Design the housing that carries a depth camera and a webcam across the shoulders of an indoor robot, 50 a year, white to match it. Measured from the middle of the camera's lower front edge, the camera is 249 mm wide, 66 deep and 64 high, with 2 mm feet in its front 10 mm and a 1/4-20 socket underneath, 33 mm back; it draws air at both ends, blows it out at the back and has its plugs at the back, 95 mm to the left and 22 up. The webcam's back is 44 mm back, centred 100 mm up, with M3 threads at x -8 and 14; it is 31 mm high and 28 deep, and its round lens end, 40 mm across, is centred at x -29. The robot's mounting face is 77 mm back, with four M4 screws at x ±68, 16 and 36 mm up, and two round end caps, 72 mm across with 65.7 mm spigots, close the ends at x ±137, 37 mm back and 32 mm up. Someone may lean on the camera's front edge with 200 N.

Pocket, air ducts, round ends and a webcam stand in one piece would need several moulds' worth of slides. At 50 a year I sinter it in PA12, which needs no tooling and is tough enough to be leaned on.

The camera slides into a pocket 250 mm wide and is held by one countersunk screw from below. The floor starts 12 mm behind the camera's face, so that the feet, which reach 10 mm back, hang free with 2 mm to spare. Its front edge stands upright across the whole pocket. If it sloped straight from the underside to the front of the side walls, it would come forward to 9.1 mm at the top, strike the feet by 0.9 mm and keep the camera from its place over the screw. Floor and back are 5 mm thick. A 200 N load at the front edge gives 200 x 77 = 15.4 N m at the mounting face, or about 280 N on each upper screw, so the M4 threads are metal inserts in 12 mm bosses.

Air enters through slots in the hollow round ends, passes 56 mm openings into the pocket and leaves by a 100 x 46 mm window in the back. A smaller window beside it passes the plugs. The webcam stands on a 48 mm wide bracket.

The part in build123d (millimetres):

```python
"""Cradle. The origin is on the floor under the robot's axis, its front toward -y; the middle of the camera's lower front edge is at y = -142, z = 1000."""

from build123d import *

ALU_T = 3.04
CLEAR = {3: 3.4, 4: 4.5, 5: 5.5, 6: 6.6, 8: 9, 10: 11}  # clearance holes
SUNK_HEADS = {3: (6.72, 2), 4: (8.96, 2.5), 6.35: (13, 4)}  # ISO 10642, and the cameras' 1/4-20 screw: head, socket
INSERT_HOLE = {3: 4, 4: 5}
WALL = 3
CAMERA = (249, 66, 64)
CAMERA_Y = -142
CAMERA_Z = 1000
DRUM_Y = -105
DRUM_Z = 1032
DRUM_R = 36
DRUM_X = 137
CRADLE_X, CRADLE_LOW, CRADLE_TOP, CRADLE_BACK = 127.5, 995, 1067.5, -70
CRADLE_SEAT, CRADLE_SCREW_X, CRADLE_SCREW_Z = -65, 68, 1026
PLUG_WINDOW = (-95, 1022, 28, 22, 4)
FAN_WINDOW = (0, 1035, 100, 46, 6)
END_WINDOW = 56
HUB_VENT = (5.5, 24)
HUB_VENT_TURNS = (-100, -48, 4)
WEBCAM_Y = -126
WEBCAM_Z = 1100
WEBCAM_H = 31
WEBCAM_DEEP = 28
LENS_X = -29
LENS_D = 40
STAND_W = 48
DOWN = (0, 0, -1)
RIGHT = (1, 0, 0)
BACK = (0, 1, 0)
FRONT = (0, -1, 0)
UNDER = (Align.CENTER, Align.CENTER, Align.MAX)
SIDES = (-1, 1)


def seat(origin, out, x_dir=None):
    """A place whose z points out of the face that a part sits on."""
    return Plane(origin, x_dir=x_dir, z_dir=out).location


def outline(points, radius=0):
    """A flat shape through points, its corners rounded."""
    with BuildSketch() as flat:
        with BuildLine():
            Polyline(*points, close=True)
        make_face()
        if radius:
            fillet(flat.vertices(), radius)
    return flat.sketch


def drill(places, d, depth):
    """Holes from each place down its z, in the part being built."""
    with Locations(*places):
        Cylinder(d / 2, depth, align=UNDER, mode=Mode.SUBTRACT)


def countersink(places, d, depth):
    head = SUNK_HEADS[d][0]
    drill(places, CLEAR.get(d, CLEAR[6]), depth)
    with Locations(*places):
        Cone(d / 2, head / 2, (head - d) / 2, align=UNDER, mode=Mode.SUBTRACT)


CRADLE_SCREWS = [seat((s * CRADLE_SCREW_X, CRADLE_SEAT + ALU_T, CRADLE_SCREW_Z + z), BACK) for s in SIDES for z in (-10, 10)]
CAMERA_SCREW = seat((0, CAMERA_Y + CAMERA[1] / 2, CRADLE_LOW), DOWN)
WEBCAM_SCREWS = [seat((x, WEBCAM_Y + WEBCAM_DEEP + 4, WEBCAM_Z), BACK) for x in (-8, 14)]


def opening(x, z, width, height, radius):
    """A rounded opening as seen from the front."""
    with BuildSketch() as flat:
        with Locations((x, z)):
            if 2 * radius < min(width, height):
                RectangleRounded(width, height, radius)
            elif width == height:
                Circle(radius)
            else:
                SlotOverall(max(width, height), min(width, height), rotation=90 * (height > width))
    return flat.sketch


def cut_openings(openings, back=0):
    for sizes in openings:
        extrude(Plane.XZ.offset(-back) * opening(*sizes), 300, dir=FRONT, mode=Mode.SUBTRACT)


pocket_back, lug_y = CAMERA_Y + CAMERA[1] + 1, WEBCAM_Y + WEBCAM_DEEP
with BuildPart() as cradle:
    with BuildSketch(Plane.YZ) as section:
        # The floor's front edge is upright, behind the camera's feet
        Polygon((CAMERA_Y + 12, CRADLE_LOW), (CRADLE_BACK, CRADLE_LOW), (CRADLE_BACK, CRADLE_TOP), (CAMERA_Y + 2, CRADLE_TOP), (CAMERA_Y + 2, CAMERA_Z + 12), (CAMERA_Y + 12, CAMERA_Z + 2), align=None)
        fillet(section.vertices(), 2.5)
    extrude(amount=CRADLE_X, both=True)
    # Hubs for the end caps
    with Locations(seat((0, DRUM_Y, DRUM_Z), RIGHT)):
        Cylinder(DRUM_R, 2 * DRUM_X - 0.6)
    with Locations((0, CRADLE_BACK, DRUM_Z)):
        Box(2 * CRADLE_X, 5, 2 * DRUM_R, align=(Align.CENTER, Align.MIN, Align.CENTER), mode=Mode.SUBTRACT)
    drill([seat((s * DRUM_X, DRUM_Y, DRUM_Z), (s, 0, 0)) for s in SIDES], 2 * (DRUM_R - WALL), DRUM_X - CRADLE_X)
    # Pocket for the depth camera, and its screw
    with Locations((0, pocket_back, CAMERA_Z)):
        Box(CAMERA[0] + 1, 90, CAMERA[2] + 0.5, align=(Align.CENTER, Align.MAX, Align.MIN), mode=Mode.SUBTRACT)
    countersink([CAMERA_SCREW], 6.35, 6)
    # Ways for its plugs and its air
    cut_openings([PLUG_WINDOW, FAN_WINDOW])
    drill([seat((CRADLE_X, DRUM_Y, DRUM_Z), RIGHT)], END_WINDOW, 2 * CRADLE_X)
    with Locations(*[Pos(s * (CRADLE_X + 0.5 + HUB_VENT[0] / 2), DRUM_Y, DRUM_Z) * Rot(turn, 0, 0) * Pos(0, DRUM_R - WALL, 0) for s in SIDES for turn in HUB_VENT_TURNS]):
        Box(HUB_VENT[0], 3 * WALL, HUB_VENT[1], mode=Mode.SUBTRACT)
    # Bosses for the inserts
    with Locations(*[p * Pos(0, 0, -ALU_T) for p in CRADLE_SCREWS]):
        Cylinder(6, CRADLE_SEAT - CRADLE_BACK + 1, align=UNDER)
    drill([p * Pos(0, 0, -ALU_T) for p in CRADLE_SCREWS], INSERT_HOLE[4], 8)
    # Stand for the webcam
    rest = WEBCAM_Z - WEBCAM_H / 2
    stand = [(WEBCAM_Y + 2, CRADLE_TOP - 1), (WEBCAM_Y + 8, rest - 5), (WEBCAM_Y + 8, rest), (lug_y, rest), (lug_y, WEBCAM_Z + 8), (lug_y + 4, WEBCAM_Z + 8), (lug_y + 4, rest - 4), (lug_y - 6, CRADLE_TOP + 3), (lug_y - 6, CRADLE_TOP - 1)]
    extrude(Plane.YZ * outline(stand), STAND_W / 2, both=True)
    drill([seat((LENS_X, lug_y, WEBCAM_Z), BACK)], LENS_D + 1, WEBCAM_DEEP)
    drill(WEBCAM_SCREWS, CLEAR[3], 4)

result = cradle.part
```
